A cable chain runs along the top of our mill's gantry, and its moving end needs a seat on the carriage. The carriage's rear face is flat and upright. Take as datum its vertical centre line at the height where the chain's foot rests. Left is as seen from the mill's front.

The chain is 28 mm wide, centred 60 mm behind the face. Its foot takes two M3 screws from above, 21 and 33 mm to the left. A cable clip beside it takes an M4 screw from above, 4 mm left and 46 mm behind the face. The carriage offers two M4 threads, 4 and 21 mm left and 22 mm below the datum. Allow 20 N down or sideways from chain and cables, in constant motion. 120 a year.

It is a shelf, so one bend in 3 mm DC01 makes it: an upright leg 30 mm high on the carriage, and a shelf reaching 76 mm back. The chain's outer edge is at 74 mm, so it is fully carried. The width of 42 mm takes in both chain screws and the clip.

Under 20 N at 60 mm the shelf itself bends by 20 x 60³ / (3 x 206,000 x 98) = 0.07 mm. The leg is free for 22 mm above its screws, and its tilt adds 20 x 60² x 22 / (206,000 x 98) = 0.08 mm. That makes a dip of 0.15 mm, which a chain never notices. Aluminium of the same thickness would dip three times as far and give softer threads. In steel, 3 mm holds six turns of M3 and four of M4, so the chain and clip screw straight into the shelf and no loose nuts are needed underneath. The threads are drilled and tapped in a jig after bending. Then it is tumbled and powder coated, with the threads masked.

The part in CadQuery (millimetres):

```python
"""Carriage bracket. The origin is the brief's datum; X runs to the right as seen from the mill's front, Y down and Z to the rear."""

import cadquery as cq

BRACKET_T = 3.04
CLEAR = {3: 3.4, 4: 4.5, 5: 5.5, 6: 6.6, 8: 9}
RAIL_H = 25
BLOCK_H = 20
BEAM = (60, 30)
X_SHAFT_X = 30
BEAM_X = X_SHAFT_X + RAIL_H + BEAM[1] / 2
SHELF_CLIP_REACH = 14
SHELF_CLIP_Y = 4
CARRIAGE_BACK = X_SHAFT_X - BLOCK_H
CHAIN_HOLES = (17, 29)
X_CHAIN_MOVING = 50

X_BRACKET_SCREWS = [(-21, 22), (-4, 22)]

t, (x0, x1, height) = BRACKET_T, (-39, 3, 76)
depth, corner_r = 30, 2

# base and flange, with the bend between them
piece = (
    cq.Workplane("YZ", origin=(x0, 0, 0))
    .polyline([(0, 0), (depth, 0), (depth, t), (t, t), (t, height), (0, height)])
    .close()
    .extrude(x1 - x0)
)
piece = piece.edges("|X and <Y and <Z").fillet(2 * t)
piece = piece.edges(cq.selectors.NearestToPointSelector(((x0 + x1) / 2, t, t))).fillet(t)
piece = piece.edges("|Z and >Y").fillet(corner_r)

screws = cq.Workplane("XY").pushPoints(X_BRACKET_SCREWS).circle(CLEAR[4] / 2).extrude(t)
cable_clip = (
    cq.Workplane("XZ")
    .pushPoints([(-SHELF_CLIP_Y, BEAM_X - SHELF_CLIP_REACH - CARRIAGE_BACK)])
    .circle(4 / 2)
    .extrude(-t)
)
chain_end = (
    cq.Workplane("XZ")
    .pushPoints([(d - X_CHAIN_MOVING, BEAM_X - CARRIAGE_BACK) for d in CHAIN_HOLES])
    .circle(3 / 2)
    .extrude(-t)
)

result = piece.cut(screws).cut(cable_clip).cut(chain_end)
```
